In a toy robot's chest, two infrared lamps and a receiver sit side by side on a circuit board. The receiver must see only light that comes back from outside. Design the piece that screens them.

Datum: the receiver's lens axis on the board's front face; x sideways, z up, depth forward. The lamps stand at x ±10.3: flange 5.8 mm across, body 5, tip at depth 8.6. The receiver's case is 4 wide, from z -3.5 to +1.5, and 2.6 deep; its solder spreads a little past it. The chest plate has a round hole in front of each device, 7 mm across at the lamps and 8.6 at the receiver; its back lies at depth 11 in the middle and 10.4 at x ±14. Just behind it the shell has one opening 28.9 mm long, 8.3 high at the lamps and 10.9 at the middle.

Two screws of 2 mm at x ±17 pass through the board into shell pillars that end at depth 1.3. A switch begins at z 7.5, and the shell's walls stand at x ±28. Dry, indoors; 200,000 a year.

Light that leaks sideways would blind the receiver, so each device gets its own tube, and the material must be opaque. ABS coloured with carbon black does that, while some black dyes let infrared through; and one injection moulding makes all three tubes with their plate.

The plate is 40 x 11.6 x 1.3 mm. That thickness fills the space between board and pillars, so the board's own two screws clamp it through holes of 2.3 mm.

The tubes end at depth 10.2: 1.6 mm beyond the lamps' tips and just short of the chest plate. The lamps' bores are 6.1 mm at the board, for the 5.8 mm flanges. The middle bore is 8.4, because the receiver's case lies off its lens: its far corners are 4.03 mm from the axis. A chamfer at the board clears the solder there.

Walls are about 1 mm, and the tubes stay about 1 mm apart, so the steel between them is thin but continuous. Bores and tubes have 0.6 degrees of draft.

The part in build123d (millimetres):

```python
"""Sensor holder. Three black sleeves keep the emitters' light from the receiver.

The brief's datum lies at (0, -17, 194) here, and its depth runs toward -y; x and z keep their directions.
"""

import math
from collections import namedtuple
from build123d import *

def oblong(p0, p1, q0, q1, r=0):
    return [(p0, q0, r), (p1, q0, r), (p1, q1, r), (p0, q1, r)]


DRAFT = 1
SLIGHT = 0.6
Screw = namedtuple("Screw", "axis at side meet d length floor", defaults=(2.3, 8, 1.5))
SENSOR_Z, SENSOR_PITCH, EMITTER_D, RECEIVER_D = 194, 10.3, 7, 8.6
BOARD_Y = -17
BOARD_T = 1.2
HOLDER_T, SLEEVE_END = 1.3, -27.2
HOLDER_SCREWS = [Screw("y", (s * 17, SENSOR_Z), 1, BOARD_Y - HOLDER_T, 2, 8, BOARD_T + HOLDER_T) for s in (1, -1)]


def spot(axis, p, q, h):
    """The point (p, q) of a sketch square to the axis, at h along it."""
    return Vector({"x": (h, p, q), "y": (p, h, q), "z": (p, q, h)}[axis])


def inset(points, by):
    """The outline drawn in by so much; a third number is a corner's radius."""
    corners = [Vector(p[0], p[1]) for p in points]
    turn = math.copysign(1, sum(a.cross(b).Z for a, b in zip(corners, corners[1:] + corners[:1])))
    out = []
    for k, here in enumerate(corners):
        a, b = (here - corners[k - 1]).normalized(), (corners[(k + 1) % len(corners)] - here).normalized()
        moved = here + Vector(-a.Y - b.Y, a.X + b.X) * (turn * by / (1 + a.dot(b)))
        r = points[k][2] if len(points[k]) > 2 else 0
        out.append((moved.X, moved.Y, r and max(r - by * math.copysign(1, turn * a.cross(b).Z), 0.3)))
    return out


def outline(points, place, arcs=True):
    """A closed wire through corners (p, q, radius); place lays a corner into space."""
    corners, ends = [Vector(p[0], p[1]) for p in points], []
    ways = [((corners[k - 1] - c).normalized(), (corners[(k + 1) % len(corners)] - c).normalized()) for k, c in enumerate(corners)]
    halves = [math.acos(max(-1, a.dot(b))) / 2 for a, b in ways]
    runs = [(p[2] if len(p) > 2 else 0) / math.tan(h) for p, h in zip(points, halves)]
    room = [min(1, 0.9 * (c - corners[k - 1]).length / (runs[k] + runs[k - 1] + 1e-9)) for k, c in enumerate(corners)]
    for k, (c, (a, b), h) in enumerate(zip(corners, ways, halves)):
        run = runs[k] * min(room[k], room[(k + 1) % len(corners)])
        middle = c + (a + b).normalized() * (run * (1 - math.sin(h)) / math.cos(h)) if run and arcs else c
        ends.append([place(v.X, v.Y) for v in (c + a * run, middle, c + b * run)])
    edges = []
    for here, ahead in zip(ends, ends[1:] + ends[:1]):
        if here[0] != here[2]:
            edges.append(Edge.make_three_point_arc(*here) if arcs else Edge.make_bezier(*here))
        edges.append(Edge.make_line(here[2], ahead[0]))
    return Wire(edges)


def stack(axis, points, levels, smooth=False):
    """A loft through an outline at levels (h, inset) or (h, inset, rise of h with q)."""
    wires = [outline(inset(points, by), lambda p, q: spot(axis, p, q, h + sum(rise) * q), not smooth) for h, by, *rise in levels]
    return Solid.make_loft(wires, ruled=not smooth)


def slab(axis, points, h0, h1, draft=DRAFT, by=0):
    """An outline extruded from h0 to h1, narrowing by its draft."""
    if not draft:
        return Solid.extrude(Face(outline(inset(points, by), lambda p, q: spot(axis, p, q, h0))), spot(axis, 0, 0, h1 - h0))
    return stack(axis, points, [(h0, by), (h1, by + abs(h1 - h0) * math.tan(math.radians(draft)))])


def turned(axis, at, profile):
    """A profile of (radius, h, corner radius) revolved about the axis through at."""
    wire = outline(profile, lambda r, h: spot(axis, at[0] + 0.6 * r, at[1] + 0.8 * r, h))
    return Solid.revolve(Face(wire), 360, Axis(spot(axis, *at, 0), spot(axis, 0, 0, 1)))


def post(axis, at, h0, h1, d, draft=DRAFT, lead=0):
    """A round post or hole, d across at h0 and narrowing to h1, where lead chamfers it."""
    r = d / 2 - abs(h1 - h0) * math.tan(math.radians(draft))
    tip = [(r, h1 - math.copysign(lead, h1 - h0)), (r - lead, h1)] if lead else [(r, h1)]
    return turned(axis, at, [(0, h0), (d / 2, h0), *tip, (0, h1)])


def bore(axis, at, mouth, end, d, lead=0.3, draft=0):
    """A hole, d across at its end, with a lead-in at its mouth."""
    way, r = math.copysign(1, end - mouth), d / 2 + abs(end - mouth) * math.tan(math.radians(draft))
    return turned(axis, at, [(0, mouth - 0.2 * way), (r + lead + 0.2, mouth - 0.2 * way), (r, mouth + lead * way), (d / 2, end), (0, end)])


sleeves = [((-SENSOR_PITCH, SENSOR_Z), EMITTER_D - 1), ((0, SENSOR_Z), RECEIVER_D - 0.3), ((SENSOR_PITCH, SENSOR_Z), EMITTER_D - 1)]
with BuildPart() as part:
    add(slab("y", oblong(-20, 20, SENSOR_Z - 5.8, SENSOR_Z + 5.8, 3), BOARD_Y, BOARD_Y - HOLDER_T))
    add([post("y", at, BOARD_Y - 1, SLEEVE_END, d + 2.1, SLIGHT) for at, d in sleeves])
    add([post("y", at, BOARD_Y + 1, SLEEVE_END - 1, d + 0.1, SLIGHT) for at, d in sleeves] + [post("y", s.at, -15, -20, s.d + 0.3, 0) for s in HOLDER_SCREWS], mode=Mode.SUBTRACT)
    add(bore("y", (0, SENSOR_Z), BOARD_Y, BOARD_Y - 1, RECEIVER_D - 1, 0.9), mode=Mode.SUBTRACT)  # clears the receiver's solder

result = part.part
```
